A satellite antenna has to lie level and high under the plastic roof of a small measuring robot, with metal beneath it that reaches at least 5 mm past its 30 × 30 mm case on every side. The support is the 6 mm thick top edge of an upright bracket with two M3 threads 37 mm apart; from the midpoint between them, with y ahead, the case is centred at y 8 and its two screw ears, for M3, lie at y −12 and 28, while the roof's underside is 17 mm above the edge and a sensor's case comes to 1 mm below the edge's level. The antenna is 11 mm high and weighs 25 g, a hard set-down loads it with five times its weight, and the group builds 20 robots a year.

The metal asked for under the antenna can also be its support, so a single flat plate does both jobs. I laser cut it from 3 mm 6061-T6.

At 46 × 52 mm it reaches 8 mm past the case at the sides and 11 mm in front and behind. Plate and antenna together stand 14 mm high, which leaves 3 mm below the roof.

Two 3.4 mm holes match the bracket's threads. Their 37 mm spacing leaves about 0.6 mm between the case and a 5.7 mm screw head, so heads wider than 7 mm would not fit.

The ears screw into M3 threads cut in the plate itself, six turns deep. With no nuts underneath, nothing hangs toward the sensor 1 mm below. The load is only 25 g × 5, or 1.2 N, so the overhang ahead of the bracket needs no rib.

CAD program (OpenSCAD, mm):

```openscad
// Antenna plate. x to the right, y ahead; the midpoint between the bracket's two threads is at (0, 7), and the underside, which lies on the bracket's edge, is z = 0.

$fn = 96;
eps = 0.01;

SIDES = [-1, 1];
M3 = 3;
M3_CLEAR = 3.4; // ISO 273 medium
SHEET = 3; // thickness of the plate
FLOOR_CORNER = 4;
BAR_W = 10;
BARS_Y = [-1, 51];
SLOPE_AT = [0, 15];
BRACKET_T = 6;
ANTENNA_SCREWS_X = [-18.5, 18.5];
ANTENNA_PLATE = [46, 52];
ANTENNA_EARS = 20;
BRACKET_Y = BARS_Y[0] + BAR_W / 2;
ANTENNA_SCREWS = [for (s = SIDES) SLOPE_AT + [0, s * ANTENNA_EARS]];
ANTENNA_PLATE_SCREWS = [for (x = ANTENNA_SCREWS_X) [x, BRACKET_Y + BRACKET_T / 2]];

module rounded_rectangle(size, r) {
    offset(r = r)
        square([size[0] - 2 * r, size[1] - 2 * r], center = true);
}

module holes(d, places) {
    for (p = places)
        translate([p[0], p[1], -eps])
            cylinder(d = d, h = SHEET + 2 * eps);
}

difference() {
    translate(SLOPE_AT)
        linear_extrude(height = SHEET)
            rounded_rectangle(ANTENNA_PLATE, FLOOR_CORNER);
    holes(M3_CLEAR, ANTENNA_PLATE_SCREWS);
    holes(M3, ANTENNA_SCREWS); // tapped
}
```
